When a child tugs a toy's ear, this slider carries the pull inward and lets a switch go. Measure x outward from the inner face of the shell's wall. It slides 2 mm outward, without turning, through openings of 5.7 x 4.9 mm in the wall and again at x −10.5. A spring, 5.8 mm inside and 6.8 outside, fills x −9 to 0 at rest and pushes inward with 3.3 N against a DIN 6799 clip of size 4, 0.7 mm thick, which also meets the end stop. The switch's plunger rests on the inner end at x −14. The silicone ear is pressed and cured hot round the outer end, from x 3.3 to about 9, and must survive a 90 N pull. Yearly need: 100,000.

Heat from the silicone's cure and a 90 N pull point to glass-filled nylon, injection moulded. The shank is 5.4 mm round with flats 4.6 mm apart, which leaves 0.15 mm a side in both openings and stops the ear from turning.

The outer end widens to 7.4 mm, and an eye of 2.4 x 3.2 mm runs through it, so silicone locks behind the head and through it. The two strips beside the eye are the weakest section: 90 N / 6.7 mm² = 13 MPa. The clip's groove, 4 mm across, sees 90 / 12.6 = 7 MPa.

The mould parts along the axis, so flats and eye draw straight. A long pocket in each flat leaves a 1.6 mm web, to keep the thick shank from sinking. Both pockets end short of the groove. The gate is on the head, where the ear hides it.

The part in OpenSCAD (millimetres):

```openscad
// Pull stem.

$fn = 96;

DRAFT = 3;
CLIP_T = 0.7;
CLIP_GROOVE = 4;
STEM_D = 5.4;
STEM_FLATS = 4.6;
STEM_END = -14;
STEM_HEAD = 5;
STEM_HEAD_T = 2.6;
SPRING_L = 9;  // return spring as fitted, 3.3 N at rest
eps = 0.01;

// A rib, pad or pocket, length x width where it starts; it widens along its way by the draft.
module rib(length, width, height, draft = DRAFT) {
    grown = height * tan(draft);
    linear_extrude(height, scale = [1 + 2 * grown / length, 1 + 2 * grown / width])
        square([length, width], center = true);
}

module turned_stem() {
    groove = -SPRING_L - CLIP_T - 0.05;
    r = STEM_D / 2;
    rotate([0, 90, 0])
        rotate_extrude()
            polygon([
                [0, STEM_END],
                [r - 0.4, STEM_END],
                [r, STEM_END + 0.4],
                [r, groove],
                [CLIP_GROOVE / 2, groove],
                [CLIP_GROOVE / 2, -SPRING_L],
                [r, -SPRING_L],
                [r, STEM_HEAD + eps],
                [0, STEM_HEAD + eps]
            ]);
}

difference() {
    union() {
        intersection() {
            turned_stem();
            translate([STEM_END - 1, -STEM_D / 2 - 1, -STEM_FLATS / 2])
                cube([STEM_HEAD - STEM_END + 2, STEM_D + 2, STEM_FLATS]);
        }
        translate([STEM_HEAD + STEM_HEAD_T / 2, 0, 0])
            cube([STEM_HEAD_T, STEM_D + 2, STEM_FLATS], center = true);
    }
    translate([STEM_HEAD + 0.2, 0, 0])
        cube([2.4, 3.2, STEM_D], center = true);
    for (side = [0, 1])
        mirror([0, 0, side])
            translate([-3, 0, 0.8])
                rib(9.5, 1.4, 2);
}
```
